The last joint of a laser welding head lets the operator tilt the focusing lens by hand, 40° either way, and then lock it. The datum is the joint's face on its pivot axis. The beam enters along this axis through a hollow brass pivot: a 39.96 mm journal that offers 20 mm of bearing length, then a retaining flange of 42.6 mm. It meets a 45° mirror 42 mm in and leaves square to the axis through the lens barrel, which has an M38 × 1 thread.

The mirror's holder plugs in from the far end, with a 42.9 mm pilot and three M3 screws on a 49 mm circle, one of them opposite the lens. Its flange lies 25.6 mm from the beam's crossing, on a gasket squeezed to 1.6 mm. A 4 mm stop pin stands 2 mm into the piece at 25 mm radius, 90° clockwise from the lens at mid-swing, looking at the joint's face. Keep 34 mm clear for the beam. A hand may push the lens with 50 N, 75 mm from the axis. Needed: 60 a year.

A 50 N push gives 50 × 0.075 = 3.75 Nm, so the joint needs some drag when loose and a firm clamp when set. I let the body itself be the clamp. It is milled from 6061, with a 40 mm bore for the journal, and the first 20 mm is slit free over most of its girth. An M4 screw on springs keeps the drag, and an M5 lever tightens the same ring.

Behind the ring the bore opens to 43 mm. The pivot goes in from there, its flange holds the joint together, and the mirror's holder closes the end.

One side is flat, 32 mm from the axis, and carries the M38 × 1 port at the beam's crossing. The stop is an arc groove 3 mm deep and 4.4 mm wide in the joint's face, over 80°. The ring is slit last, since the bore would spring open if it were finished afterwards.

No joint follows this one, so the flat has no hole for a stop pin beside the port. Nothing plugs into the two sides next to it either, and they stay undrilled.

The part in build123d (millimetres):

```python
"""Lens knuckle."""

from math import cos, radians, sin, tan
from build123d import *

KNUCKLE_R = 32
KNUCKLE_CENTRE = 42
KNUCKLE_BACK = 24
HEAD_PIN_R, HEAD_PIN_D = 25, 4
JOURNAL_D = 40
BACK_BORE = 43
PORT_M = 38
CLAMP_L = 20
SLIT = 1.5
SLIT_TO = -16
CLAMP_R = 26
CLAMP_FLOOR = 10
LEVER_AT = 6
DRAG_AT = 14.5
MIRROR_PCD = 49
OBJECTIVE_LIMIT = 40
THREAD = {3: (0.5, 3.4, 5.5, 6.5), 4: (0.7, 4.5, 7, 8), 5: (0.8, 5.5, 8.5, 10), 6: (1, 6.6, 10, 11), 8: (1.25, 9, 13, 15), 10: (1.5, 11, 16, 18), 12: (1.75, 13.5, 18, 20)}
X, Y, Z = Vector(1, 0, 0), Vector(0, 1, 0), Vector(0, 0, 1)
CUT = Mode.SUBTRACT


def across(axis, at):
    """The plane square to an axis; its coordinates are y, z across X; x, z across Y; x, y across Z."""
    return Plane(axis * at, x_dir=Y if axis == X else X, z_dir=-Y if axis == Y else axis)


def polar(r, angle):
    return (r * cos(radians(angle)), r * sin(radians(angle)))


def circle_of(pcd, count, first=0):
    return [polar(pcd / 2, first + 360 * k / count) for k in range(count)]


def on(axis, at, spots):
    """Spots of the plane across an axis, as points."""
    return [across(axis, at).from_local_coords(spot) for spot in spots]


def figure(plane, *corners):
    """A polygon; a third number rounds that corner."""
    with BuildSketch() as sketch:
        Polygon(*[c[:2] for c in corners], align=None)
        for u, v, r in (c for c in corners if len(c) == 3):
            fillet(sketch.vertices().sort_by_distance((u, v, 0))[0], r)
    return plane * sketch.sketch


def prism(axis, a, b, *corners, mode=Mode.ADD):
    extrude(figure(across(axis, a), *corners), amount=abs(b - a), dir=axis * (b - a), mode=mode)


def slab(axis, a, b, u0, u1, v0, v1, r=0, mode=Mode.ADD):
    prism(axis, a, b, *[(u, v, r) if r else (u, v) for u, v in ((u0, v0), (u1, v0), (u1, v1), (u0, v1))], mode=mode)


def pegs(axis, a, b, d, spots=((0, 0),), mode=Mode.ADD):
    with BuildSketch(across(axis, a)) as sketch:
        with Locations(*spots):
            Circle(d / 2)
    extrude(sketch.sketch, amount=abs(b - a), dir=axis * (b - a), mode=mode)


def groove(axis, a, b, r, start, end, pin):
    """The arc groove in which a stop pin runs."""
    with BuildSketch(across(axis, a)) as sketch:
        with BuildLine() as arc:
            CenterArc((0, 0), r, start, end - start)
        SlotArc(arc.edge(), pin + 0.4)
    extrude(sketch.sketch, amount=abs(b - a), dir=axis * (b - a), mode=CUT)


def hole(points, along, d, depth, kind="drill", blind=False, sink=0, pitch=0):
    """Holes from points on a face. A blind one that is tapped or reamed has its drilled pilot beyond; a seat has a lead-in."""
    r, sink = d / 2, d + 1 if kind == "seat" else sink
    side = [(sink / 2, 0), (r, sink / 2 - r)] if sink else [(r, 0)]
    pilot, past = ((d - pitch) / 2, 2 * pitch) if kind == "tap" else (r - 0.1, 0.6) if kind == "ream" else (r, 0)
    floor = [(pilot, depth)] * bool(past) + [(pilot, depth + past)] * bool(past) + [(0, depth + past + pilot * tan(radians(31)))] if blind else [(0, depth)]
    tool = Solid.revolve(figure(Plane.XZ, (0, 0), *side, (r, depth), *floor).face(), 360, Axis.Z)
    add([Plane(p, z_dir=along) * tool for p in points], mode=CUT)


def drilled(points, along, d, depth, blind=False):
    hole(points, along, d, depth, blind=blind)


def tapped(points, along, m, depth, blind=False, pitch=None):
    hole(points, along, m, depth, "tap", blind, pitch=pitch or THREAD[m][0])


def seat(point, along, d, depth):
    hole([point], along, d, depth, "seat")


def slit(plane, span, deep):
    """A saw cut that lies on the plane and ends at its y axis."""
    extrude(figure(plane, (0, span[0]), (deep, span[0]), (deep, span[1]), (0, span[1])), amount=SLIT, dir=plane.z_dir, mode=CUT)


def facing(at, z, x=None):
    """A place whose z axis points along z."""
    return Plane(at, z_dir=z, x_dir=x).location


def slit_collar(place, side):
    """Makes the end of a joint's housing a clamp. The place's z runs into the housing and its x to the slit; the lever lies on this side, the drag screw on the other."""
    face = Plane(place)
    slit(Plane(place * facing((SLIT_TO, 0, CLAMP_L + SLIT), -Z, X)), (-KNUCKLE_R, KNUCKLE_R), KNUCKLE_R - SLIT_TO)
    slit(Plane(place * facing((0, side * SLIT / 2, CLAMP_L + SLIT / 2), -side * Y, -Z)), sorted(side * x for x in (JOURNAL_D / 2 - 1, KNUCKLE_R + 1)), CLAMP_L + 1)
    for m, room, z, s in ((5, 10, LEVER_AT, side), (4, 9.5, DRAG_AT, -side)):
        outside, floor, jaw = (face.from_local_coords((CLAMP_R, s * y, z)) for y in (KNUCKLE_R, CLAMP_FLOOR, -SLIT / 2))
        hole([outside], -s * face.y_dir, room, KNUCKLE_R - CLAMP_FLOOR, "flat")
        drilled([floor], -s * face.y_dir, THREAD[m][1], CLAMP_FLOOR + SLIT / 2, True)
        tapped([jaw], -s * face.y_dir, m, 2 * m + 0.5, True)


def pivot_port(point, along, depth):
    """M38 x 1, for the lens barrel."""
    hole([point], along, PORT_M - 1, depth, "flat")
    tapped([point], along, PORT_M, 9, pitch=1)


LEVER_SIDES = {"Nose": 1, "Tilt knuckle": -1, "Turn knuckle": -1, "Lens knuckle": -1}
name = "Lens knuckle"
start = -90 - OBJECTIVE_LIMIT
end = -90 + OBJECTIVE_LIMIT

length, r = KNUCKLE_CENTRE + KNUCKLE_BACK, KNUCKLE_R
with BuildPart() as part:
    pegs(Z, 0, length, 2 * r)
    slab(Z, 0, length, -r, 0, -r, r)
    seat((0, 0, length), -Z, BACK_BORE, length - CLAMP_L)
    seat((0, 0, 0), Z, JOURNAL_D, CLAMP_L + 1)
    groove(Z, 0, 3, HEAD_PIN_R, start, end, HEAD_PIN_D)
    pivot_port((-r, 0, KNUCKLE_CENTRE), X, r - 10)
    tapped(on(Z, length, circle_of(MIRROR_PCD, 3)), -Z, 3, 7, True)
    slit_collar(Location(), LEVER_SIDES[name])

result = part.part
```
